Design the last intermediate gear of a small servo. At stall it takes in 0.16 N m and pushes the output wheel with about 100 N; it turns at about 515 rpm. Play here shows at the horn, so fits matter.

It turns on a fixed Ø1.3 pin, standing on the gear below at z 0, under a fixed roof at z 4.35. On one side, 4.5 mm away, is the driving pinion: 9 teeth, module 0.25, shift +0.4, z 1.35 to 4.2. Below z 1.35 that neighbour is a plain Ø5 body. On the other side, 6.44 mm away, is the output wheel: 36 teeth, module 0.28, shift −0.4, z 0 to 2.55; above it the shaft is Ø5.5. Teeth are 20° stubs, with 0.01 backlash in both meshes.

Greased, −20 to 65 °C, 5,000 a year. We can't hob under module 0.3.

The output wheel fills the lower part of the space, so the gear hangs its pinion down and carries its wheel on top. The 10-tooth pinion is 2.7 long, which covers the output wheel's full 2.55 face and leaves 0.15 between the two wheels. The 27-tooth wheel above it is 1.5 thick and clears the output shaft by 0.19.

One moulding in 8620 powder, the like of 16MnCr5, gives both sets of teeth, which our hobs can't cut; case hardening gives them their strength and wear life. Sintered sizes vary by about 0.3%, or 0.02 on the wheel's 7 diameter, and with the mates' own spread that can use up the 0.01 of backlash. So each gear is rolled on a master and paired with its mates.

The pinion is shifted out by 0.4 modules, so 0.52 of steel remains between its roots and the bore. The bore is 1.305 and runs the whole 4.3 height, which with only 0.005 of play keeps the gear upright under the 100 N. It is broached while soft, then gauged and matched to a pin.

A hub 2.3 across and 0.1 high faces the roof, so the wheel's face never rubs there. End play is 0.05.

CAD program (build123d, mm):

```python
"""Gear 3."""

import math
from collections import namedtuple
from functools import cache
from build123d import *

UP = (Align.CENTER, Align.CENTER, Align.MIN)
SIDES = (-1, 1)
LEAD_IN = 0.3  # the default; this gear's bore takes the finer one
FINE_LEAD_IN = 0.1  # where a wall or seat can spare no more, and the mating piece brings the rest
Teeth = namedtuple("Teeth", "module count shift backlash flank_depth coat")
PRESSURE_ANGLE, ADDENDUM = 20, 0.9  # the addendum in modules
PINION_FLANK, WHEEL_FLANK = 0.85, 0.7  # how deep the involute runs, in modules: a wheel's tips clear its pinion's root arcs
PLATING = 0.003  # nickel on the output gear, whose flanks are moulded that much under size


def stage(module, pinion, wheel, shift, backlash, wheel_coat=0):
    return Teeth(module, pinion, shift, backlash, PINION_FLANK, 0), Teeth(module, wheel, -shift, backlash, WHEEL_FLANK, wheel_coat)


PINION_2, WHEEL_3 = stage(0.25, 9, 27, shift=0.4, backlash=0.01)
PINION_3, OUTPUT_WHEEL = stage(0.28, 10, 36, shift=0.4, backlash=0.01, wheel_coat=PLATING)
Pin = namedtuple("Pin", "d length shim_d shim_t")
LONG_PIN = Pin(1.3, 8.4, 2.4, 0.2)
BORE_PLAY = 0.005
SHIM_SEAT_H = 0.1
ROOM_H = 6
END_PLAY = 0.05  # set by the choice of shims
HUB_D, HUB_H = 2.3, 0.1
GEAR_1_Z = LONG_PIN.shim_t - SHIM_SEAT_H
GEAR_1_H = 1.55
GEAR_3_Z, WHEEL_3_W = GEAR_1_Z + GEAR_1_H, 1.5
GEAR_3_H = ROOM_H - END_PLAY - GEAR_3_Z


def polar(r, angle):
    return r * math.cos(angle), r * math.sin(angle)


def tip_radius(teeth):
    return teeth.module * (teeth.count / 2 + ADDENDUM + teeth.shift)


@cache
def tooth_outline(teeth):
    """A spur gear with one tooth on +x. Each root is one arc, tangent to both its flanks."""
    m, count, shift, backlash, flank_depth, coat = teeth
    alpha, pitch_r, step = math.radians(PRESSURE_ANGLE), m * count / 2, 2 * math.pi / count
    base_r = pitch_r * math.cos(alpha)
    thickness = m * (math.pi / 2 + 2 * shift * math.tan(alpha)) - backlash / 2 - 2 * coat / math.cos(alpha)
    base_half = thickness / (2 * pitch_r) + math.tan(alpha) - alpha
    foot, tip = [math.sqrt(max((r / base_r) ** 2 - 1, 0)) for r in (pitch_r + m * (shift - flank_depth), tip_radius(teeth))]
    arcs = 2 if count < 40 else 1
    rolls = [foot + (tip - foot) * k / (2 * arcs) for k in range(2 * arcs + 1)]
    flank = [(base_r * math.hypot(1, roll), base_half - roll + math.atan(roll)) for roll in rolls]
    (foot_r, foot_half), (tip_r, tip_half) = flank[0], flank[-1]
    along, across = polar(foot_r, step / 2 - foot_half)
    slope = step / 2 - base_half + foot
    root_r = along - across * (1 - math.sin(slope)) / math.cos(slope)

    with BuildSketch() as outline:
        with BuildLine():
            for k in range(count):
                at = k * step
                for s in SIDES:
                    for n in range(arcs):
                        ThreePointArc(*[polar(r, at + s * half) for r, half in flank[2 * n:2 * n + 3]])
                ThreePointArc(*[polar(tip_r, at + s * tip_half) for s in (-1, 0, 1)])
                ThreePointArc(polar(foot_r, at + foot_half), polar(root_r, at + step / 2), polar(foot_r, at + step - foot_half))
        make_face()
    return outline.sketch


def half_section(*points):
    """A section to revolve about z, from (radius, z) corners."""
    with BuildSketch(Plane.XZ) as section:
        with BuildLine():
            Polyline(*points, close=True)
        make_face()
    return section.sketch


def bore_section(d, depth, z, way, lead_in=LEAD_IN):
    """A flat-bottomed bore with a lead-in, entered at height z and running up (way 1) or down (-1)."""
    return half_section((0, z), (d / 2 + lead_in, z), (d / 2, z + way * lead_in), (d / 2, z + way * depth), (0, z + way * depth))


bored = True

with BuildPart() as gear:
    extrude(tooth_outline(PINION_3), GEAR_3_H - HUB_H, dir=(0, 0, 1))
    extrude(Pos(0, 0, GEAR_3_H - HUB_H) * tooth_outline(WHEEL_3), WHEEL_3_W, dir=(0, 0, -1))
    Cylinder(HUB_D / 2, GEAR_3_H, align=UP)
    if bored:
        revolve(bore_section(LONG_PIN.d + BORE_PLAY, GEAR_3_H, 0, 1, FINE_LEAD_IN), Axis.Z, mode=Mode.SUBTRACT)

result = gear.part
```
